- Guides dirt on the floor into the suction mouth of a robot vacuum, and holds the soft mouthpiece against the belly.
- Datum: robot's centre on the floor; y rearward, travel toward −y. Belly at z 10.
- Mouthpiece: 68 × 17, corners 4, centred at (0, −12). Its flange is 1.5 thick against the belly, x ±38, y −9 to 5.5, with 4 mm studs at (0, 2) and (±34, 2).
- Screw points in the belly: (±59, −25), for 2.2 mm screws with heads 4.2 × 1.8.
- Side brushes throw dirt inward from about x ±75. They turn about (±92, −90); their bristles reach 75 from there and pass under the plate's arms, below z 3.
- Battery door ahead: x ±52, rear edge y −26, corners 12.
- Rigid parts stay above z 6. Low sills strike it with about 10 N.
- Hard floors and carpet, grit, damp. 50,000 yearly.

Dirt arrives from 75 out on each side, while the mouth is only 68 wide. The plate is therefore a V: two arms run forward to x ±77, and their inner edges lead back at 35° to the travel, clear of the battery door's rounded corners, and end at x ±41, 7 to each side of the mouth.

It is 3.2 thick, so its underside is at z 6.8. That alone is too high to steer crumbs: on a hard floor, all that is lower than 6.8 would slip under the arms. Each inner edge therefore has a soft strip, 1.2 thick at its root, behind its ramp; ahead of y −23 it hangs down to z 3, just above the bristles, and grit lower than that still slips under it there. From y −23 back, out of the bristles' reach, it hangs down to the floor, and it runs on so across the 7 to the mouthpiece. The arms' blunt fronts, from x ±63 out to the tips, have no strip, so crumbs lower than 6.8 still slip under there. On a sill the strips fold back. The leading edges are 35° ramps, 2.2 high, on which the robot slides up a low sill.

The mouthpiece drops into a notch with about 0.1 of play at the underside. The notch is open to the front, where the mouthpiece stands 8.5 ahead of the plate. A 1.5 deep recess traps its flange against the belly, and three holes take its studs, so the soft part needs no screws. Two screws hold the plate, with heads sunk 1.9 so they don't scratch the floor.

ABS suits a flat piece that takes only small knocks. The strips are TPE of about 60 Shore A, in a grade that bonds to ABS; they are moulded on in a second shot and rooted in a groove 0.8 deep. Recess, notch, ramps and groove all open along z, and the strips hang along it, so neither shot needs slides.

CAD program (FreeCAD, mm):

```python
"""Skid. V-shaped plate that gathers dirt toward the inlet; its leading edges are ramps."""

import math
import FreeCAD as App
import Part
from FreeCAD import Vector

DRAFT = 0.7
BELLY = 10
SIDES = (1, -1)
INLET_Y = -12
INLET_W = 68
INLET_L = 17
SKID_Z, SKID_SCREW, STUDS = 6.8, (59, -25), [(-34, 2), (0, 2), (34, 2)]
RAMP_H = 2.2
RAMP_ANGLE = 35
STRIP_ROOT, STRIP_Z, BRISTLE_Y = 0.8, 3, -23  # ahead of BRISTLE_Y the strips end at STRIP_Z, above the bristles


def both(*points):
    """The points and their mirror images on the right side."""
    return [(side * p[0], *p[1:]) for side in SIDES for p in points]


def span(x0, x1, y0, y1, r=0):
    return [(x0, y1, r), (x1, y1, r), (x1, y0, r), (x0, y0, r)]


def outline(corners, z, grow=0.0):
    """A clockwise polygon at z, with its sides moved out by grow; a third number rounds that corner."""
    points = [Vector(c[0], c[1], z) for c in corners]
    ways = [(b - a).normalize() for a, b in zip(points, points[1:] + points[:1])]
    stops = []
    for i, corner in enumerate(corners):
        before, after = ways[i - 1], ways[i]
        n1, n2 = Vector(-before.y, before.x, 0), Vector(-after.y, after.x, 0)
        point = points[i] + (n1 + n2) * (grow / (1 + n1.dot(n2)))
        r = corner[2] if len(corner) == 3 else 0
        if not r:
            stops.append([point])
            continue
        # the rounding keeps its centre: outer corners grow with the outline, inner ones shrink
        r += grow if before.cross(after).z < 0 else -grow
        half = before.getAngle(after) / 2
        inward = (after - before).normalize()
        stops.append([
            point - before * (r * math.tan(half)),
            point + inward * (r / math.cos(half) - r),
            point + after * (r * math.tan(half)),
        ])
    edges = []
    for i, stop in enumerate(stops):
        edges.append(Part.LineSegment(stops[i - 1][-1], stop[0]).toShape())
        if len(stop) == 3:
            edges.append(Part.Arc(*stop).toShape())
    return Part.Wire(edges)


def symmetric(*corners):
    return [*corners, *[(-c[0], *c[1:]) for c in corners[::-1]]]


def prism(corners, z0, z1, draft=DRAFT):
    """The outline at z0, drawn to z1 and narrowing by the draft on the way."""
    if not draft:
        return Part.Face(outline(corners, z0)).extrude(Vector(0, 0, z1 - z0))
    inset = abs(z1 - z0) * math.tan(math.radians(draft))
    return Part.makeLoft([outline(corners, z0), outline(corners, z1, -inset)], True, True)


def holes(d, z0, z1, *at):
    return [Part.makeCylinder(d / 2, z1 - z0, Vector(x, y, z0)) for x, y in at]


def inlet_flange(more=0.0):
    return span(-38 - more, 38 + more, -9 - more, 5.5 + more, r=3)


tip, knee, root = (77, -39), (60, -39), (41, INLET_Y)
skid = prism(symmetric((44, 9, 6), (*tip, 1), (*knee, 3), (*root, 1)), BELLY, SKID_Z, 5)
ramps = symmetric(root, knee, (tip[0] + 5, tip[1]), (tip[0] + 5, -60))
skid = skid.cut(prism(ramps, SKID_Z + RAMP_H, SKID_Z - 0.1, RAMP_ANGLE - 90))
w, l = INLET_W + 0.2, INLET_L + 0.2
skid = skid.cut(prism(span(-w / 2, w / 2, INLET_Y - l / 2, INLET_Y + l / 2, r=4), SKID_Z - 1, BELLY, 1))
skid = skid.cut(prism(inlet_flange(0.2), BELLY, BELLY - 1.5, 0))
for hole in (
    holes(4, SKID_Z, BELLY, *STUDS)
    + holes(4.6, SKID_Z, SKID_Z + 1.9, *both(SKID_SCREW))
    + holes(2.4, SKID_Z, BELLY, *both(SKID_SCREW))
):
    skid = skid.cut(hole)

# soft strips behind the ramps: TPE, moulded on and rooted in the ABS, drawn here as one body with it
strip = prism(
    [(INLET_W / 2, -7.8), (43.2, -7.8), (63.1, -36), (61.6, -36), (42.6, -9), (INLET_W / 2, -9)],
    SKID_Z + STRIP_ROOT, 0,
)
skid = skid.fuse(strip).fuse(strip.mirror(Vector(0, 0, 0), Vector(1, 0, 0))).removeSplitter()
skid = skid.cut(Part.makeBox(160, BRISTLE_Y + 40, STRIP_Z + 1, Vector(-80, -40, -1)))

result = skid.removeSplitter()
Part.show(result)
```
